Two doors close the front of a machine cabinet. Each has a frame of slotted profile, and this panel fills it.

- Clear opening inside the frame: 538 mm wide, 610 mm high.
- All four sides have a slot 8.3 mm wide and 11 mm deep, facing inward.
- The frame is screwed together round the panel, with one screw at each corner. The panel has to keep the door from sagging on its hinges.
- The door is 618 mm wide, with 6 mm of air to its neighbour and 6 mm to the cabinet's rail under it.
- It will be knocked by shoes and trolleys and wiped with workshop cleaner. Both faces are seen.
- 50 a year.

One screw per corner lets a frame lean, so the panel has to work as a brace. It fills the slots almost to the bottom: 559.6 by 631.6 mm, with 0.2 mm of play at each edge. The frame can then lean by at most about 0.8 mm over the panel's 632 mm height, and the door's free edge drops about 0.8 mm. The gap under the door is 6 mm.

Phenolic laminate 8 mm thick slips into the 8.3 mm slot without a seal or beading. But sheet sold as 8 mm may be up to 0.5 mm thicker, and at 8.5 mm it does not go in. Order it at 8.2 mm at most, and measure each sheet before it is cut. It is stiff and hard, is coloured on both faces, and stands knocks and cleaner without paint.

The outline is a rectangle routed from sheet, with 2 mm corners. It needs no holes, because the frame holds it all round.

The model, in build123d:

```python
"""Door panel."""

from types import SimpleNamespace as Sizes
from build123d import *

PANEL = 8
PROFILE = Sizes(side=40, corner=2, slot=8.3, lip=4, wide=20, knee=8, floor=14, depth=11, skin=2.5, core=6.8, void=5)  # slot 8
PANEL_PLAY = 0.2
PANEL_LAP = PROFILE.depth - PANEL_PLAY
DOOR = Sizes(gap=3, width=618, low=116, height=690, cap=4, opens=180)


def oblong(u0, u1, v0, v1, radius=0, plane=Plane.XY):
    with BuildSketch(plane) as sketch:
        with Locations(((u0 + u1) / 2, (v0 + v1) / 2)):
            if radius:
                RectangleRounded(abs(u1 - u0), abs(v1 - v0), radius)
            else:
                Rectangle(abs(u1 - u0), abs(v1 - v0))
    return sketch.sketch


def centred(width, depth, radius=0, plane=Plane.XY):
    return oblong(-width / 2, width / 2, -depth / 2, depth / 2, radius, plane)


def finished(body):
    """The piece, with its hole table and its shape before drilling."""
    piece = body.part
    piece.holes, piece.blank = getattr(body, "holes", []), getattr(body, "blank", None)
    return piece


HALF = PROFILE.side / 2
DOOR_RAIL = DOOR.width - 2 * PROFILE.side
DOOR_RAIL_Z = DOOR.height / 2 - HALF

with BuildPart() as body:
    extrude(centred(DOOR_RAIL + 2 * PANEL_LAP, 2 * (DOOR_RAIL_Z - HALF + PANEL_LAP), 2), PANEL)

result = finished(body)
```
